An angle sensor reads a small magnet on the end of a motor's shaft. Something has to carry that magnet, and this is the part. Each product has two motors, so 400 a year.

Measure from the shaft's end face. The shaft is steel, 16 mm across there, with a pocket 8.1 mm wide and 1.5 deep in its centre. The magnet is a disc, 8 mm across and 3 thick, magnetised across its diameter. The sensor's board lies 10 mm from the shaft's end and wants the magnet's face 2.5 mm away. The board's pillars leave a free circle of 45 mm.

The steel shaft must not draw the field away from the sensor. Speed is up to 3,000 rpm, and the motor gets hot. The magnet must run on the shaft's axis. Both joints are bonded.

The holder is a non-magnetic spacer that centres at both ends. Brass leaves the field alone and turns quickly from bar.

The length follows from the gap. The magnet's face belongs 7.5 mm from the shaft. With half of its 3 mm sunk in a pocket, the body is 6 mm long, and 4.5 mm of brass lies between magnet and steel.

A stem, 8.04 mm across and 1.2 long, enters the shaft's pocket. Its 0.06 mm of play takes a film of adhesive and still centres it, and 0.3 mm stays free below it so that the shoulder seats. The magnet's pocket is 8.1 mm wide and 1.5 deep, and the magnet's other half stands clear toward the sensor.

At 12 mm across, the body has nearly 2 mm of wall round the magnet and a broad shoulder on the shaft.

The model, in build123d:

```python
"""Magnet holder."""

from collections import namedtuple
from build123d import *

Turned = namedtuple("Turned", "outside inside grooves edge", defaults=((), (), 0.5))  # (diameter, z) points; grooves (root diameter, z, width); lead-in chamfer
Holes = namedtuple("Holes", "kind size at way depth through sunk pitch", defaults=(0,))
DOWN = (0, 0, -1)
CLEAR = {3: 3.4, 4: 4.5, 5: 5.5, 6: 6.6, 8: 9, 10: 11, 12: 13.5, 16: 17.5}  # ISO 273 medium
COUNTERBORE = {3: 6.5, 4: 8, 5: 10, 6: 11, 8: 15, 10: 18, 12: 20, 16: 26}
COUNTERSINK = 2.24  # ISO 10642 head, times the size
SLIP = 0.04


def steps(start, *rows):
    """The points of a stepped round from z = start, given as (diameter, z where it ends)."""
    starts = [start, *(z for _, z in rows)]
    return [point for (d, z), z0 in zip(rows, starts) for point in ((d, z0), (d, z))]


HOLDER_D, HOLDER_L, HOLDER_STEM = 12, 6, 1.2  # keeps the magnet's field clear of the steel shaft
MAGNET_D = 8
MAGNET_T = 3


def contours(part):
    """The outside and the inside of a turned piece from low z to high, with a lead-in on every outer corner."""
    inside = part.inside or [(0, part.outside[0][1]), (0, part.outside[-1][1])]
    loop = [Vector(d / 2, z) for d, z in (*part.outside, *inside[::-1])]
    sides = ([], [])
    for k, point in enumerate(loop):
        before, after = loop[k - 1] - point, loop[(k + 1) % len(loop)] - point
        size = min(part.edge, 0.45 * before.length, 0.45 * after.length)
        square = before.normalized().cross(after.normalized()).Z < -0.999 and point.X > 0 and size > 0.1
        cut = [point + before.normalized() * size, point + after.normalized() * size] if square else [point]
        sides[k >= len(part.outside)].extend((2 * p.X, p.Y) for p in cut)
    return sides[0], sides[1][::-1]


def section(part):
    """Half the section of a turned piece, to revolve about z."""
    outside, inside = contours(part)
    with BuildSketch(Plane.XZ) as half:
        Polygon(*[(d / 2, z) for d, z in outside + inside[::-1]], align=None)
        for root, z, width in part.grooves:
            with Locations((root / 2, z)):
                Rectangle(10, width, align=(Align.MIN, Align.MIN), mode=Mode.SUBTRACT)
    return half.sketch


def core_d(size, pitch):
    """The tap drill."""
    return round(size - pitch + 0.01, 1)


def ream_drill(size):
    return round(size - 0.2, 1)


def sink(d, depth):
    Cylinder(d / 2, depth, align=(Align.CENTER, Align.CENTER, Align.MAX), mode=Mode.SUBTRACT)


def mouths(holes, down=0):
    """Where each hole starts, with z pointing out of it."""
    way = Vector(holes.way)
    return [Plane(Vector(p) + way * down, z_dir=-way).location for p in holes.at]


def drill(*patterns):
    """Cuts hole patterns into the part that is being built."""
    for holes in patterns:
        with Locations(*mouths(holes)):
            sink(CLEAR[holes.size] if holes.kind in ("clear", "sink") else holes.size, holes.depth)
            if holes.kind == "tap" and not holes.through:
                sink(core_d(holes.size, holes.pitch), holes.depth + 3 * holes.pitch)
            if holes.kind == "ream" and not holes.through:
                sink(ream_drill(holes.size), holes.depth + 1)
            if holes.sunk:
                sink(COUNTERBORE[holes.size] if holes.kind == "clear" else CLEAR[holes.size], holes.sunk)
            if holes.kind == "sink":
                top = COUNTERSINK * holes.size / 2
                Cone(1, top, top - 1, align=(Align.CENTER, Align.CENTER, Align.MAX), mode=Mode.SUBTRACT)


def glue_seat(z):
    """For the magnet, or for its holder's stem."""
    return Holes("pocket", MAGNET_D + 0.1, [(0, 0, z)], DOWN, MAGNET_T / 2, False, 0)


MAGNET_HOLDER = Turned(steps(-HOLDER_STEM, (MAGNET_D + SLIP, 0), (HOLDER_D, HOLDER_L)), edge=0.3)

with BuildPart() as holder:
    revolve(section(MAGNET_HOLDER), Axis.Z)
    drill(glue_seat(HOLDER_L))

result = holder.part
```
